On a treadmill's left post, a 38 mm handrail lies on the post's welded head, and two cover halves hide the joint; this is the outboard one, 2,000 a year. From a datum on the rail's line in front of the post, going rearward, the post's cut end spans 51 to 214 mm and lies 27 mm below the rail's axis, which starts 3 mm outboard and drifts outward by 4 degrees. The head is an 8 mm cap plate on that end, from 44 to 226 mm, and reaches 22 mm outboard of the post's middle. Two M8 button heads stand up to 4.4 mm above the rail, at 70 and 145 mm. The post is 40 mm thick and offers M5 rivet nuts, their heads 0.6 mm proud, at 133 and 187 mm, 40 mm down, and a 2.9 mm tapping screw comes from the other half at 250 mm, 44 mm down, where that half's boss ends 8 mm outboard of the post's middle.

Hands rest near here, so the cover should be smooth and close to the rail. I mould it in ABS with a 2.5 mm wall: an arch of 27 mm radius over the rail that runs straight down past the post and closes to a nose at the rear, 293 mm from the datum. The front M8 head sets that radius: the rim of the head's flat top, 23.4 mm up and 2.8 mm out, is 23.6 mm from the rail's axis, and a 26 mm arch, with its inside at 23.5 mm, would foul it. At 27 mm the inside is at 24.5 mm, which leaves 0.9 mm. The other half needs the same arch, to clear the head and to meet this one flush, and I ask that of its designer.

The seam with the other half follows the rail's outward drift, and the mould parts there, so that the half shell pulls off sideways. Below the rail's axis the seam leans inboard, so the lower edge of a round rear opening would run 3.8 mm past its lowest point, rise 0.4 mm there and hook the core. I therefore cut that edge level from the lowest point, 19.4 mm below the axis, to the seam. This leaves a 0.4 mm step to the other half's round edge, under the rail. The front end leans slightly for draft.

The side wall's outer face is 23.5 mm from the post's middle, 1 mm of air inside it. Two short bosses bridge that gap to the rivet nuts' heads, with 5.5 mm holes for the M5 screws. Behind the post there is nothing to screw to, so a boss with a 2.3 mm pilot hole takes the tie screw from the other half. The lower edge slants down toward the rear, and the opening for the rail is 0.4 mm larger in radius than the tube.

The model, in FreeCAD:

```python
"""Left outer rail cover."""

import math
import FreeCAD as App
import Part
from FreeCAD import Vector

RIVET_HEAD = 0.6
POST_T = 40
BAR_D = 38
RAIL_SHIFT, RAIL_SPLAY = 3, 4
SHELL_R, SHELL_WALL, SHELL_HALF, SEAM_LEAN, SHELL_CUT = 27, 2.5, 23.5, 0.2, [(40, -19), (294, -104)]
SHELL_SCREWS, SHELL_TIE = [(133, -40), (187, -40)], (250, -44)


def boss(diameter, height, base):
    """A drafted post that stands on base and points inward, along -Y; diameter at its tip."""
    return Part.makeCone(diameter / 2 + 0.0125 * height, diameter / 2, height, Vector(*base), Vector(0, -1, 0))


def rail_offset(u):
    return RAIL_SHIFT + u * math.tan(math.radians(RAIL_SPLAY))


def shell_section(u, radius, full, draft, wall):
    """An arch over the handrail that runs down both sides of the post; full: 1 at the post, near 0 at the tip of the nose."""
    y, r = rail_offset(u), radius - wall
    edge = lambda side, z: (y + SEAM_LEAN * z) * (1 - full) + side * (SHELL_HALF * full + 3.5 * (1 - full) - wall)
    outline = [(y + 0.85 * r, -0.53 * r), (edge(1, -35), -35 + wall / 2), (edge(1, -120), -120), (edge(-1, -120), -120), (edge(-1, -35), -35),
               (min(edge(-1, -16), y - r + 4), -16 - wall / 2), (y - r, 0), (y, r)]
    *legs, crown = [Vector(u + draft * (v - y - SEAM_LEAN * z * (1 - full)), v, z) for v, z in outline]
    return Part.Wire([Part.Arc(legs[-1], crown, legs[0]).toShape(), *Part.makePolygon(legs).Edges])


def shell_body(wall=0):
    """Both ends lean away from the seam, for the draft of this half."""
    draft = 0.02
    front = [(wall, 23.5, 1, draft), (10, SHELL_R, 1, 0), (258, SHELL_R, 1, 0)]
    nose = [front[-1], (274, SHELL_R - 0.3, 0.86, 0), (286 - wall / 2, SHELL_R - 1, 0.55, 0), (293 - wall, 23.5, 0.1, -draft)]
    front_loft = Part.makeLoft([shell_section(*row, wall) for row in front], True, True)
    nose_loft = Part.makeLoft([shell_section(*row, wall) for row in nose], True, False, False, 8)
    return front_loft.fuse(nose_loft)


def shell_half_space():
    """All that lies on the outer side of the seam."""
    points = [Vector(-20, rail_offset(-20) + y, z) for y, z in ((0, 60), (0, 0), (-150 * SEAM_LEAN, -150), (100, -150), (100, 60))]
    section = Part.Face(Part.makePolygon(points + points[:1]))
    return section.extrude(Vector(350, rail_offset(330) - rail_offset(-20), 0))


def rail_room():
    along = Vector(math.cos(math.radians(RAIL_SPLAY)), math.sin(math.radians(RAIL_SPLAY)), 0)
    across = Vector(-along.y, along.x, 0)
    start = Vector(0, RAIL_SHIFT, 0) - along * 25
    r = BAR_D / 2 + 0.4
    # round, but level from the lowest point inboard to the seam, so that the core pulls free
    bottom, top = start - Vector(0, 0, r), start + Vector(0, 0, r)
    side = start - across * r
    corner = side - Vector(0, 0, r)
    section = Part.Wire([Part.Arc(bottom, top, side).toShape(), *Part.makePolygon([side, corner, bottom]).Edges])
    return Part.Face(section).extrude(along * 350)


def shell_openings():
    """Below the slanted lower edge, and round the tube."""
    (u0, w0), (u1, w1) = SHELL_CUT
    outline = [(-10, -130), (310, -130), (310, w1), (u1, w1), (u0, w0), (-10, w0), (-10, -130)]
    section = Part.Face(Part.makePolygon([Vector(u, -70, w) for u, w in outline]))
    return section.extrude(Vector(0, 140, 0)).fuse(rail_room())


def rail_cover():
    cover = shell_body().cut(shell_body(SHELL_WALL)).cut(shell_openings()).common(shell_half_space())

    for u, w in SHELL_SCREWS:
        cover = cover.fuse(boss(10, SHELL_HALF - POST_T / 2 - RIVET_HEAD, (u, SHELL_HALF, w)))
    for u, w in SHELL_SCREWS:
        cover = cover.cut(Part.makeCylinder(2.75, 5, Vector(u, SHELL_HALF, w), Vector(0, -1, 0)))

    # a screw ties the halves together behind the post
    cover = cover.fuse(boss(6.5, 14.5, (SHELL_TIE[0], SHELL_HALF - 1, SHELL_TIE[1])))
    hole = Part.makeCylinder(1.15, 13, Vector(SHELL_TIE[0], SHELL_HALF - SHELL_WALL, SHELL_TIE[1]), Vector(0, -1, 0))
    return cover.cut(hole).removeSplitter()


result = rail_cover().mirror(Vector(0, 0, 0), Vector(0, 1, 0))
Part.show(result)
```
